After grinding, a 300 mm wafer is rinsed and spun dry at 3000 rpm over an open bowl. A shield rises round it by 100 mm to catch the spray, then sinks so that arms can reach the wafer from the side.

Datum: the spinner's axis and the wafer's underside. Heights are for the lowered shield.

- Bowl: inside radius 183 mm, rim at −72 mm, floor at −218 mm.
- Lowered, the shield stays at least 20 mm below the wafer. Raised, it reaches at least 60 mm above, and no gap may open to the bowl.
- A lifting plate carries it from outside, the plate's top at −64 mm.
- Two nozzles ride on that plate, 24° apart, and spray inward at −57 mm. Each has a 9 mm ball that must pass the wall.

Deionised water, no rust, no crevices that hold slurry. 40 a year.

The shield is a plain cylinder, 340 mm outside, in 1.52 mm stainless 304. That leaves 18 mm round the spinning wafer and 13 mm inside the bowl.

Its height follows from the two positions. Raised, it should stand 75 mm above the wafer and still dip 8 mm into the bowl, whose rim is 72 mm below: 75 + 72 + 8 = 155 mm. Lowered, its top edge is then 25 mm under the wafer and its foot well clear of the bowl's floor.

The sheet is cut by laser, rolled and welded along one seam, with no tool to pay for at 40 a year. A smooth wall without flanges holds no slurry.

Two 10 mm holes, 24° apart and 32 mm below the top edge, let the nozzles' balls through with 0.5 mm all round. They are drilled after rolling, so they stay round and in place.

The part in CadQuery (millimetres):

```python
"""Spinner shield, lowered. z is the height above the floor that the machine stands on; the wafer's underside is at z = 1020."""

from math import cos, radians, sin
import cadquery as cq


def pair(pitch, about=0):
    return about - pitch / 2, about + pitch / 2


SHELF = 4.76
NOZZLE = (24, 20, 14)
CYLINDERS = {12: (58, 26, 8, 15, 4), 20: (84, 36, 12, 100, 5), 40: (120, 54, 20, 110, 8)}  # bore: wide, deep, guide rod, stroke, screw
CYLINDER_DEAD = 51
DECK_TOP = 800
BOWL_SHEET = 1.52
SHIELD_R = 170
SHIELD_Z = (840, 995)
SHIELD_NOZZLES = pair(24, 270)


def radial(r, angle, z):
    """A place on a round face, with its z pointing outward."""
    x, y = cos(radians(angle)), sin(radians(angle))
    return cq.Plane(origin=(r * x, r * y, z), xDir=(0, 0, -1), normal=(x, y, 0))


def cylinder_length(size):
    return CYLINDERS[size][3] + CYLINDER_DEAD


LUG_TOP = DECK_TOP + cylinder_length(20) + SHELF

result = (
    cq.Workplane("XY", origin=(0, 0, SHIELD_Z[0]))
    .circle(SHIELD_R)
    .circle(SHIELD_R - BOWL_SHEET)
    .extrude(SHIELD_Z[1] - SHIELD_Z[0])
)
for a in SHIELD_NOZZLES:
    place = radial(SHIELD_R, a, LUG_TOP + NOZZLE[2] / 2)
    result = result.cut(cq.Workplane(place).circle(10 / 2).extrude(-2 * BOWL_SHEET))
```
